- The gripper of a bench robot hangs from this part at three adjustable points, so that it can be levelled.
- Datum: the wrist axis, x forward; z = 0 is the lower face of the wrist bearing's inner ring (20 bore), which the part clamps.
- The shaft above projects 2 below z = 0 at 20 diameter and has four M2.5 threads at radius 7.25.
- A fixed ring, 54 outside and 31 inside, reaches down to z −2.5; the part turns beneath it.
- Front points (45, ±33): M4 studs rise through, and knobs with 90° cones rest on top and must centre there. About 25 N each.
- Tail point (−19, 0): an M4 screw hangs down from here.
- A spring, 10 outside, pushes up with 56 N at (19, 0); its upper end is at z −6.5.
- The gripper's lid lies at z −10 and tilts about a degree.
- Wires pass on the axis through a bush 7 outside.
- 150 a year, wiped with ethanol.

A tall hub on a thin plate, with seats on both sides, is a milling job: 6061, tumbled and anodised.

The 25 mm hub passes through the fixed ring and bears on the bearing's inner ring. Its 20.04 mm recess, 2.2 mm deep, centres on the shaft. Four screws enter from below, with their heads sunk 2.7 mm.

The plate itself is 4 mm thick, from z −8.5 to −4.5. That leaves 2 mm under the fixed ring and 1.5 mm over the lid for tilting. The tail screw passes beneath the ring, so its head is countersunk flush. The front holes have the same countersinks, in which the knobs' cones centre without play.

Two tapering arms run out to 16 mm wide ends round the front holes. Even if an arm were 16 mm wide throughout, 25 N at 43 mm from the hub would give only 25 MPa. A 2 mm deep pocket keeps the spring in place.

CAD program (FreeCAD, mm):

```python
"""Wrist plate. Here z = 0 is the plate's underside, 8.5 below the brief's datum."""

import math
import FreeCAD as App
import Part
from FreeCAD import Vector

GRIP_Z = 340
WRIST_Z = 373.5
BEARING_BORE = 20
HUB_D = 25
BUSH_D = 7
PLATE_Z = 25
PLATE_T = 4
KNOBS = [Vector(45, -33, 0), Vector(45, 33, 0)]
TAIL = [Vector(-19, 0, 0)]
SPRING_AT = [Vector(19, 0, 0)]
SPRING_D = 10
SPRING_L = 8.5
SPRING_Z = 18.5


def polar(r, *angles, centre=Vector(0, 0, 0)):
    return [centre + Vector(r * math.cos(math.radians(a)), r * math.sin(math.radians(a)), 0) for a in angles]


WHEEL_HOLES = polar(7.25, 0, 90, 180, 270)


def posts(points, d, start, end):
    return [Part.makeCylinder(d / 2, end - start, p + Vector(0, 0, start)) for p in points]


def sinks(points, thread, z):
    """Countersinks for ISO 10642 heads."""
    depth = 0.62 * thread
    return [Part.makeCone(thread / 2, 1.12 * thread, depth, p + Vector(0, 0, z - depth)) for p in points]


def outline(r1, r2, r3):
    """The outline round the hub and both knobs, with a fillet r3 between the arms."""
    low, high = KNOBS
    lean = math.degrees(math.atan2(high.y, high.x))
    turn = math.degrees(math.acos((r1 - r2) / high.Length))
    outer = lean + turn
    inner = turn - lean
    middle = Vector((r1 + r3) / math.cos(math.radians(inner)), 0, 0)
    arcs = [
        polar(r1, outer, 180, -outer),
        polar(r2, -outer, -lean, inner, centre=low),
        polar(r3, 180 + inner, 180, 180 - inner, centre=middle),
        polar(r2, -inner, lean, outer, centre=high),
    ]
    edges = []
    for arc, following in zip(arcs, arcs[1:] + arcs[:1]):
        edges.append(Part.Arc(*arc).toShape())
        edges.append(Part.LineSegment(arc[2], following[0]).toShape())
    return Part.Face(Part.Wire(edges))


top = WRIST_Z - GRIP_Z - PLATE_Z
plate = outline(26, 8, 12).extrude(Vector(0, 0, PLATE_T))
plate = plate.fuse(posts([Vector(0, 0, 0)], HUB_D, 0, top)).removeSplitter()

holes = posts([Vector(0, 0, 0)], BEARING_BORE + 0.04, top - 2.2, top)
holes += posts([Vector(0, 0, 0)], BUSH_D, 0, top)
holes += posts(WHEEL_HOLES, 2.7, 0, top)
holes += posts(WHEEL_HOLES, 5, 0, 2.7)
holes += posts(KNOBS + TAIL, 4.5, 0, PLATE_T)
holes += sinks(KNOBS + TAIL, 4, PLATE_T)
holes += posts(SPRING_AT, SPRING_D + 0.5, 0, SPRING_Z + SPRING_L - PLATE_Z)

result = plate.cut(holes).removeSplitter()
Part.show(result)
```
